Design the front cover of an air cylinder, 100 mm bore and 108 mm outside, at 6 bar. It carries the whole cylinder and guides its 25 mm rod.

It bolts to a plate with a 55.5 mm pilot hole, 19 mm deep. Four M10 screws on an 89 mm square come through the plate and reach 15 mm in. From the other side, four M10 tie rods on the same square hold the barrel, 18 mm in each. Side plates stand 124 mm apart; level with the rod, they end 42 mm behind the mounting face.

Air enters from below through a G1/4 fitting. The piston has a hub, 36 mm across and 20 long, that must be caught on an air cushion at the stroke's end. A bought needle cartridge, M8 x 1 with its 3 mm seat 28 mm in, adjusts the cushion from the side. The seals must be replaceable. There are 80 a year and no money for casting dies.

Without dies, 115 mm square 6061-T6 bar is the natural start: it fits between the side plates and leaves metal round the 89 mm bolt square. All the round features are turned from both ends, so rod, barrel and pilot share one axis.

The body is 58 mm long. A 55 mm pilot stands 18 mm out in front, and an 8 mm spigot with an O-ring groove centres the barrel. Inside lie, from the front, a 35 mm seat for the rod seal with a snap-ring groove, a 30 mm bore for a 25 mm long bush, and a 38 mm cushion chamber with a seal groove.

The port opens into that chamber. Once the hub closes the chamber's mouth, air can leave only by a 3 mm bypass past the needle.

Each corner hole runs right through and is threaded 21 mm deep from both ends, so a mounting screw and a tie rod share it. Black paint finishes the outside.

CAD program (CadQuery, mm):

```python
"""Cylinder head. Its origin is on the mounting face; z runs out through the pilot, and x points down. Air comes in from below; the needle on the side meters the cushion's bypass."""

import cadquery as cq


class Thread:
    def __init__(self, d, pitch, core):
        self.d, self.pitch, self.core = d, pitch, core


M10 = Thread(10, 1.5, 8.5)
M8F = Thread(8, 1, 7)
G14 = Thread(13.16, 1.337, 11.8)
PORT_DEPTH = 11
PILOT_D = 55
PILOT_L = 18
BORE = 100
ROD_D = 25
COVER_SIDE = 115
COVER_R = 5
TIE_PITCH = 89
HEAD_L = 58
COVER_SPIGOT = 8
TIES = [(i * TIE_PITCH / 2, j * TIE_PITCH / 2) for i in (-1, 1) for j in (-1, 1)]
RING_GROOVE = (96, 2.4, 3.3)
CUSHION_D, CUSHION_END, CUSHION_GROOVE, BUSH, ROD_SEAL = 38, -22, (45, -63, 5), (30, 25), (35, 8)
ROD_SEAL_Z = 5
SNAP_GROOVE = (37, ROD_SEAL_Z + ROD_SEAL[1], 1.6)  # its ring holds the rod seal against the air
HEAD_PORT_Z, NEEDLE_Z, NEEDLE_THREAD, NEEDLE_SEAT, BYPASS_R, BYPASS_D, PORT_WAY = -28, -49, 14, 28, 33, 3, 7
HEAD_THREAD = 21


def turned(*corners):
    """A round piece about z from the corners (diameter, z) of its half section."""
    points = [(d / 2, z) for d, z in corners]
    return cq.Workplane("XZ").polyline(points).close().revolve(360, (0, 0, 0), (0, 1, 0))


def band(inner, outer, z, wide):
    return turned((inner, z), (outer, z), (outer, z + wide), (inner, z + wide))


def drilled(place, d, depth):
    """The holes at a workplane's points; its normal points out of the face."""
    return place.circle(d / 2).extrude(-depth)


def drill_depth(thread, depth):
    return round(depth + 3 * thread.pitch)


end, half, spigot, pilot = -HEAD_L - COVER_SPIGOT, COVER_SIDE / 2, BORE - 0.15, PILOT_D - 0.08

head = cq.Workplane("XY").rect(COVER_SIDE, COVER_SIDE).extrude(-HEAD_L).edges("|Z").fillet(COVER_R)
head = head.union(turned((0, end), (spigot - 2, end), (spigot, end + 1), (spigot, -HEAD_L), (pilot, -HEAD_L),
                         (pilot, PILOT_L - 1), (pilot - 2, PILOT_L), (0, PILOT_L)))
head = head.cut(turned((0, end), (CUSHION_D + 2, end), (CUSHION_D, end + 1), (CUSHION_D, CUSHION_END), (BUSH[0] + 1, CUSHION_END), (BUSH[0], CUSHION_END + 0.5),
                       (BUSH[0], CUSHION_END + BUSH[1]), (ROD_D + 0.5, CUSHION_END + BUSH[1]), (ROD_D + 0.5, ROD_SEAL_Z),
                       (ROD_SEAL[0], ROD_SEAL_Z), (ROD_SEAL[0], PILOT_L - 0.7), (ROD_SEAL[0] + 1.4, PILOT_L), (0, PILOT_L)))
head = head.cut(band(RING_GROOVE[0], BORE, -HEAD_L - RING_GROOVE[1], -RING_GROOVE[2]))
for groove in (CUSHION_GROOVE, SNAP_GROOVE):
    head = head.cut(band(0, *groove))

ties = cq.Workplane("XY").pushPoints(TIES)
ties_below = cq.Workplane("YX", origin=(0, 0, -HEAD_L)).pushPoints(TIES)
head = (
    head.cut(drilled(ties, M10.core, HEAD_L))
    .cut(drilled(ties, M10.d, HEAD_THREAD))
    .cut(drilled(ties_below, M10.d, HEAD_THREAD))
)

port = cq.Workplane("YZ", origin=(half, 0, HEAD_PORT_Z))
head = (
    head.cut(drilled(port, G14.d, PORT_DEPTH))
    .cut(drilled(port, G14.core, drill_depth(G14, PORT_DEPTH)))
    .cut(drilled(port, PORT_WAY, half))
)

needle = cq.Workplane("XZ", origin=(0, -half, NEEDLE_Z))
head = (
    head.cut(drilled(needle, M8F.d, NEEDLE_THREAD))
    .cut(drilled(needle, M8F.core, NEEDLE_SEAT))
    .cut(drilled(needle, BYPASS_D, half))
)

bypass = cq.Workplane("YX", origin=(0, -BYPASS_R, end))
head = head.cut(drilled(bypass, BYPASS_D, NEEDLE_Z - end))

result = head
```
